20,000 tailplanes a year are wanted for a 0.5 kg model aeroplane. This is the fixed part; a hinged elevator completes it. It sits far behind the wing, so keep it under 15 g. Together they need at least 0.025 m², within a 350 mm span.

Datum: the rear end of the 11 mm boom, on its axis; distances aft, x to the right.
- The tail mount holds the middle 44 mm from above and the middle 27 mm from below. Round the boom's end it also fills the panel's thickness, x ±8.3, as far as 1.4 aft. Two of its posts, 4.5 mm across, pass through 36 aft at x ±7.7.
- A servo lies through the panel from 8 to 28 aft, x −11.5 to 5.5, with ears 3.8 longer at each end at x 1 to 2. Its arm needs x 4 to 11.5, from 19 to 28 aft. Its lead enters the boom.
- The elevator is 247 wide and hinged along the underside, 58 aft. It swings 25° each way; its own front face leans 20° aft.

Air load: 10 N in a dive.

Mass decides this piece. It is moulded in bead foam of 0.15 g/cm³ and only 5 mm thick, thinning to 3 mm at the trailing edge. About 182 cm² × 0.45 cm × 0.15 gives 12 g; another millimetre of thickness would add almost 3 g.

The span is 318 mm and the chord falls from 101 to about 79 mm, for 0.028 m² with the elevator.

Foam this thin would bend too far, so a groove in the underside, 1.1 mm wide and 3.2 mm deep, takes a carbon strip of 1 × 3 mm on edge. If the strip alone carried one side's air load, 5 N at 75 mm, it would see 375 / 1.5 = 250 MPa, which carbon bears.

The elevator's bay leaves 3.4 mm at each end. Its front face leans 7° forward; with the elevator's 20° the groove opens 27°, enough for 25° up.

Openings through the panel take servo, arm, posts and the boom's end. The mould parts on the middle plane, but along the elevator's bay at the front face's lower edge: that face leans one way all through, and would catch the lower half by 0.3 mm.

CAD program (CadQuery, mm):

```python
"""Stabiliser. x runs to the right, y forward, z up from the boom's axis.

A station is a distance aft of the aeroplane's nose; the boom's rear end lies at station 508, which is y = -508.
"""

from math import radians, sqrt, tan
import cadquery as cq

GLUE = 0.1  # bond line
STAB_EDGE = 3
END_GAP = 3.4
HINGE_GAP = 1
BEVELS = (3, 20)
BOOM = (308, 508)
STAB_HALF, STAB_LEADING, STAB_CREST, STAB_TRAILING = 159, (501.5, 0.148), 546, 602.5
STAB_THICK = 5
STAB_TIP = [(151, 524.2, 0.98), (154.5, 526, 0.92), (157, 528.5, 0.8), (158.4, 531.5, 0.69), (STAB_HALF, 536, 0.59)]
ELEVATOR_AT, ELEVATOR_HALF, ELEVATOR_HORN_X, ELEVATOR_STEM = 566, 123.4, 12, 12
STRIP, STRIP_AT = (280, 1, 3), 552  # carbon stiffener
COVER_SCREWS = (7.7, 544)
SERVO_LENGTH = 20
SERVO_HEIGHT = 17
SERVO_OUTPUT = 4.4
SERVO_DECK = 4.5
SERVO_EAR = 3.8
ARM = 12
ELEVATOR_SERVO_Z = 3.8
ROD_STEP = 4
LINK = 37
HORN_HEIGHT = 12
HORN_REACH = 9.5
GRIP = 3.6


def curve(points):
    """A smooth curve inside its control polygon of five points: it never overshoots, so it keeps its draft."""
    a, b, c, d, e = points
    middle = (b + c * 2 + d) * 0.25
    return cq.Edge.makeSpline([a, middle, e], tangents=[(b - a) * 3, (e - d) * 3], parameters=[0.0, 1.0, 2.0], scale=False)


def servo_ahead(stem, horn_z, arm_z):
    """How far the servo's axis lies ahead of the hinge."""
    return HORN_REACH - stem + sqrt(LINK ** 2 - (horn_z - arm_z) ** 2)


def servo_bed(play):
    """A servo's outline from above, about its output axis; its long end points forward."""
    top, ear = -ROD_STEP / 2 - SERVO_DECK, -ROD_STEP / 2 - SERVO_DECK - 3.5
    short, long_ = -SERVO_OUTPUT - play, SERVO_LENGTH - SERVO_OUTPUT + play
    return [(top + play, short), (top + play, long_), (ear + play, long_), (ear + play, long_ + SERVO_EAR), (ear - 1 - play, long_ + SERVO_EAR), (ear - 1 - play, long_),
            (top - SERVO_HEIGHT - play, long_), (top - SERVO_HEIGHT - play, short), (ear - 1 - play, short), (ear - 1 - play, short - SERVO_EAR), (ear + play, short - SERVO_EAR), (ear + play, short)]


STAB_TAPER = (STAB_THICK - STAB_EDGE) / 2 / (STAB_TRAILING - STAB_CREST)


def stab_half(station):
    """Half the thickness, aft of the crest."""
    return STAB_EDGE / 2 + STAB_TAPER * (STAB_TRAILING - station)


def stab_section(x, front, part=1):
    half = STAB_THICK / 2 * part
    run = STAB_CREST - front

    def nose(way):
        return [cq.Vector(x, -s, way * z) for s, z in ((front, 0), (front, 0.6 * half), (front + 0.3 * run, half), (front + 0.7 * run, half + 0.3 * run * STAB_TAPER * part), (STAB_CREST, half))]

    def end(way):
        return cq.Vector(x, -STAB_TRAILING, way * STAB_EDGE / 2)

    return cq.Wire.assembleEdges([
        cq.Edge.makeLine(end(1), nose(1)[-1]),
        curve(nose(1)[::-1]),
        curve(nose(-1)),
        cq.Edge.makeLine(nose(-1)[-1], end(-1)),
        cq.Edge.makeLine(end(-1), end(1)),
    ])


def stab_panel(reach):
    """The stabiliser's swept middle part."""
    return cq.Solid.makeLoft([stab_section(x, STAB_LEADING[0] + STAB_LEADING[1] * abs(x)) for x in (-reach, 0, reach)], True)


def stab_skin():
    reach = STAB_HALF - 12
    tip = cq.Solid.makeLoft([stab_section(reach, STAB_LEADING[0] + STAB_LEADING[1] * reach), *[stab_section(*row) for row in STAB_TIP]])
    return cq.Workplane(obj=stab_panel(reach)).union(cq.Workplane(obj=tip)).union(cq.Workplane(obj=tip.mirror("YZ")))


ELEVATOR_SERVO_AT = ELEVATOR_AT - servo_ahead(ELEVATOR_STEM, GRIP / 2 + HORN_HEIGHT, ELEVATOR_SERVO_Z + ARM)
ELEVATOR_SERVO = (ELEVATOR_HORN_X, -ELEVATOR_SERVO_AT, 0)
SERVO_BAY = BOOM[1] + 1.5


def elevator_bay():
    """All that lies aft of the hinge's bevel, over the elevator's width."""
    half = ELEVATOR_HALF + END_GAP
    rise = tan(radians(-BEVELS[0] - 4))
    gap = -HINGE_GAP / 2
    across = cq.Plane(origin=(0, -ELEVATOR_AT, -stab_half(ELEVATOR_AT)), xDir=(0, 1, -STAB_TAPER), normal=(1, 0, 0))
    return (
        cq.Workplane(across)
        .polyline([(-gap + 2 * rise, -2), (-gap - 20 * rise, 20), (-90, 20), (-90, -2)])
        .close()
        .extrude(half, both=True)
    )


stab = stab_skin().cut(elevator_bay())

# the boom's end and the servo's lead
front, back = 495, SERVO_BAY + 8
stab = stab.cut(
    cq.Workplane("XY").box(17, back - front, 20).edges("|Z").fillet(1).translate((0, -(front + back) / 2, 0))
)

stab = stab.cut(cq.Workplane("XY", origin=ELEVATOR_SERVO).polyline(servo_bed(GLUE)).close().extrude(10, both=True))
stab = stab.cut(
    cq.Workplane("XY").box(7.5, 9, 20).edges("|Z").fillet(1).translate((ELEVATOR_HORN_X - 4.25, -ELEVATOR_SERVO_AT, 0))
)

stab = stab.cut(
    cq.Workplane("XY")
    .pushPoints([(way * COVER_SCREWS[0], -COVER_SCREWS[1]) for way in (1, -1)])
    .circle(4.8 / 2)
    .extrude(10, both=True)
)

length, width, depth = STRIP
stab = stab.cut(
    cq.Workplane("XY", origin=(0, -STRIP_AT, -10))
    .rect(length + 1, width + 0.1)
    .extrude(10 + depth - stab_half(STRIP_AT) + 0.2)
)

result = stab
```
